Two torsion springs on a hinge shaft balance a lid that weighs 3.4 N m when shut. This is the right-hand one. Datum: the hinge axis, seen from the right, with x forward and z up.

- Torque: about 2.2 N m with the lid shut and at least 0.6 N m with it open, 75° further on. It pushes towards open.
- Moving end: a 6 mm pin, 36 mm from the axis, at x −9.3, z −34.8 with the lid shut and at x −36, z 0 with it open. It is on the left end of the spring.
- Fixed end: a 7.1 mm post at x −30, z −27.6, on the right end.
- Room along the shaft: 20.5 mm. A guide drum of 38 mm lies inside the coil.
- Damp, unpainted, no maintenance.
- 50 a year.

Damp and no paint point to stainless spring wire, 301, coiled with two straight legs.

The drum and the 20.5 mm of room set the coil. I take 3.1 mm wire on a mean diameter of 45 mm, which leaves 2 mm round the drum. At a pitch of 3.45 mm, 4.84 turns take 19.8 mm over the wire, and the turns don't rub.

Shut, the spring is wound up by 105°, or 1.83 rad. That gives 185,000 × 3.1⁴ / (64 × 45 × 4.84) × 1.83 = 2250 N mm. Open, 30° remain and give 0.64 N m. The bending stress when shut is 32 × 2250 / (π × 3.1³) = 770 MPa, about half of the wire's strength.

The coil is left-handed, so that shutting the lid winds it tighter. Both legs leave it tangentially and are 38 mm long, which takes them past post and pin.

The program draws the spring as it sits with the lid shut, already wound up. Coiled to that shape, it would give no torque there. It must be coiled 105° slacker: 4.84 − 105 / 360 = 4.55 turns, on a mean diameter of 45 × 4.84 / 4.55 = 47.9 mm and at a pitch of 3.67 mm. Seen from the right, the left end's leg then stands 105° clockwise from where it is drawn.

CAD program (build123d, mm):

```python
"""Right lid spring, as it sits with the lid shut, wound up by 105 degrees; not its free shape."""

import math
from build123d import *

LID_OPEN = 75
SPRING_WIRE = 3.1
SPRING_D = 45
SPRING_PITCH = 3.45
SPRING_TURNS = 4
SPRING_LEG = 38
SPRING_PIN = (6, 16)
SPRING_PIN_R = 36


def sin(degrees):
    return math.sin(math.radians(degrees))


def cos(degrees):
    return math.cos(math.radians(degrees))


def polar(radius, degrees):
    return (radius * cos(degrees), radius * sin(degrees))


SPRING_START = 270
SPRING_END = 180 + LID_OPEN - math.degrees(math.acos((SPRING_D + SPRING_WIRE + SPRING_PIN[0]) / 2 / SPRING_PIN_R))
SPRING_WRAP = 360 * SPRING_TURNS + (SPRING_END - SPRING_START) % 360
SPRING_L = SPRING_PITCH * SPRING_WRAP / 360


def spring_legs(side):
    """Where the outer and the inner leg leave the coil, each along its plane's Z. X points forward, Y up and Z to the right, from the inner end of the coil."""
    return [Plane((*polar(SPRING_D / 2, angle), z), z_dir=(*polar(1, angle + way), 0)) for angle, way, z in ((SPRING_START, -90, -side * SPRING_L), (SPRING_END, 90, 0))]


side = -1

legs, foot = spring_legs(side), Plane((0, 0, -side * SPRING_L), x_dir=(*polar(1, SPRING_START), 0), z_dir=(0, 0, side))
with BuildPart() as spring:
    with BuildSketch(legs[0]):
        Circle(SPRING_WIRE / 2)
    sweep(path=foot * Edge.make_helix(SPRING_PITCH, SPRING_L, SPRING_D / 2, lefthand=side < 0), is_frenet=True)
    with BuildSketch(*legs):
        Circle(SPRING_WIRE / 2)
    extrude(amount=SPRING_LEG)

result = spring.part
```
